When a lineman pushes a drop-out fuse closed with a hook stick, something must steer it into the upper contact and stop it there. That is this part.

Datum: the terminal riser's front face and the closed fuse's axis. The fuse closes downwards, towards the base.
- Riser: 40 mm wide, top edge 67 mm below the axis, M8 bolts 79 and 99 mm below.
- Fuse collar: 34 mm across, 55 to 69 mm in front. It may arrive 9 mm off to either side, and must stop 2 mm below its closed place against a 200 N push.
- Rubber buffer: needs a flat seat 50 mm below the axis, 29 to 45 mm in front and 40 mm wide, with an M5 stud at 38 mm.
- Two spare M8 bolts: 41 mm in front, 41 mm to either side, nuts seated 28 mm above the axis.

We need 3,000 a year, for outdoor use at -30 to +70 °C.

One strip of 4 mm S235 does all of this, laser cut, bent on a brake and hot-dip galvanised. It needs no die of its own.

The foot bolts flat to the riser. From it the strip runs out to a level shelf for the buffer, then turns up as a fork in line with the collar. The fork's mouth is 62 mm wide, so it catches the collar from (62 - 34) / 2 = 14 mm to either side, more than the 9 mm asked. It narrows to 37 mm, which leaves 1.5 mm a side. Its floor lies 19 mm below the axis: the collar's 17 mm radius plus 2 mm of overtravel.

The full push on that floor bends the 40 mm wide foot, most sharply at the upper bolt hole, which leaves 31 mm: 200 × 56 / 83 = 135 MPa, under three fifths of the steel's yield.

Above the fork the prongs spread to 100 mm and bend back as two hooks, with 9 mm holes for the spare bolts.

The part in FreeCAD (millimetres):

```python
"""Guide.

x runs forward from the riser's back face, 8 mm behind the front face that the brief measures from; z runs up from the closed fuse's axis.
"""

from math import cos

import FreeCAD as App
import Part
from FreeCAD import Vector

SIDES = (-1, 1)
M8_HOLE = 9
BAR_T = 8
HEAD_BOLTS = (-99, -79)
HEAD_FOOT = -109
GUIDE_W, GUIDE_T = 40, 4
KNEE_Z, SHELF_X, SHELF_Z, FORK_X, HOOK_Z, HOOK_END = -65, 34, -52, 66, 26, 40
FORK_W, FORK_GAP, HOOK_W, HOOK_GAP = 62, 37, 100, 62  # widths
OVERTRAVEL = 2  # of the holder, until its collar meets the fork's floor
HOOK_BOLT = (49, 41)  # spare bolts, which hold nothing here
BUFFER_STUD_X = 46
COLLAR_D = 34


def mirrored(half):
    return half + [(-x, y) for x, y in reversed(half)]


def prism(points, direction):
    """The closed polygon through points, extruded along direction."""
    return Part.Face(Part.makePolygon(points + points[:1])).extrude(direction)


GUIDE_X = BAR_T + GUIDE_T / 2
GUIDE_STRIP = [(GUIDE_X, HEAD_FOOT), (GUIDE_X, KNEE_Z), (SHELF_X, SHELF_Z), (FORK_X, SHELF_Z),
               (FORK_X, HOOK_Z), (HOOK_END, HOOK_Z)], GUIDE_T, GUIDE_T


def left_of(direction):
    """The direction turned a quarter to its left in the side view."""
    return Vector(0, -1, 0).cross(direction)


def strip_side(path, radius, offset):
    """Edges of the path with rounded corners, shifted to its left by offset."""
    edges = []
    start = path[0] + left_of((path[1] - path[0]).normalize()) * offset
    for a, b, c in zip(path, path[1:], path[2:]):
        before, after = (b - a).normalize(), (c - b).normalize()
        inward = (after - before).normalize()
        centre = b + inward * (radius / cos(before.getAngle(after) / 2))
        turn = 1 if left_of(before).dot(after) > 0 else -1
        r = radius - turn * offset
        arc_start = centre - left_of(before) * (turn * r)
        arc_end = centre - left_of(after) * (turn * r)
        edges.append(Part.LineSegment(start, arc_start).toShape())
        edges.append(Part.Arc(arc_start, centre - inward * r, arc_end).toShape())
        start = arc_end
    end = path[-1] + left_of((path[-1] - path[-2]).normalize()) * offset
    edges.append(Part.LineSegment(start, end).toShape())
    return edges


def bent(strip, width):
    path, t, r = strip
    middle = [Vector(x, -width / 2, z) for x, z in path]
    left = strip_side(middle, r + t / 2, t / 2)
    right = strip_side(middle, r + t / 2, -t / 2)
    ends = [Part.LineSegment(left[0].firstVertex().Point, right[0].firstVertex().Point).toShape(),
            Part.LineSegment(left[-1].lastVertex().Point, right[-1].lastVertex().Point).toShape()]
    outline = Part.Wire(Part.sortEdges(left + right + ends)[0])
    return Part.Face(outline).extrude(Vector(0, width, 0))


def guide_blank():
    guide = bent(GUIDE_STRIP, HOOK_W)

    # narrow foot, shelf widening to the fork
    for s in SIDES:
        points = [(0, s * GUIDE_W / 2), (SHELF_X + 3, s * GUIDE_W / 2), (FORK_X - 8, s * FORK_W / 2), (FORK_X + 5, s * FORK_W / 2),
                  (FORK_X + 5, s * HOOK_W), (0, s * HOOK_W)]
        guide = guide.cut(prism([Vector(x, y, 0) for x, y in points], Vector(0, 0, HEAD_FOOT)))

    # the flared fork centres the holder
    fork_floor = -COLLAR_D / 2 - OVERTRAVEL
    points = mirrored([(HOOK_GAP / 2, HOOK_Z + 5), (HOOK_GAP / 2, HOOK_Z - 6), (FORK_GAP / 2, 0),
                       (FORK_GAP / 2, fork_floor)])
    fork = prism([Vector(HOOK_END, y, z) for y, z in points], Vector(FORK_X, 0, 0))
    corners = [e for e in fork.Edges
               if abs(e.CenterOfMass.z - fork_floor) < 0.01 and abs(abs(e.CenterOfMass.y) - FORK_GAP / 2) < 0.01]
    guide = guide.cut(fork.makeFillet(16, corners))
    for s in SIDES:
        points = [(s * FORK_W / 2, 0), (s * HOOK_W / 2, HOOK_Z - 6), (s * HOOK_W / 2, 0)]
        guide = guide.cut(prism([Vector(HOOK_END, y, z) for y, z in points], Vector(FORK_X, 0, 0)))
    guide = guide.removeSplitter()

    foot_corners = [e for e in guide.Edges
                    if abs(e.CenterOfMass.z - HEAD_FOOT) < 0.01 and abs(abs(e.CenterOfMass.y) - GUIDE_W / 2) < 0.01]
    guide = guide.makeFillet(5, foot_corners)
    hook_corners = [e for e in guide.Edges
                    if abs(e.CenterOfMass.x - HOOK_END) < 0.01 and abs(e.CenterOfMass.z - HOOK_Z) < 0.01]
    guide = guide.makeFillet(4, hook_corners)

    return guide.cut(Part.makeCylinder(2.75, 2 * GUIDE_T, Vector(BUFFER_STUD_X, 0, SHELF_Z - GUIDE_T)))


guide = guide_blank()
for z in HEAD_BOLTS:
    guide = guide.cut(Part.makeCylinder(M8_HOLE / 2, 2 * GUIDE_X, Vector(0, 0, z), Vector(1, 0, 0)))
for s in SIDES:
    guide = guide.cut(Part.makeCylinder(M8_HOLE / 2, 2 * GUIDE_T, Vector(HOOK_BOLT[0], s * HOOK_BOLT[1], HOOK_Z - GUIDE_T)))

result = guide.removeSplitter()
Part.show(result)
```
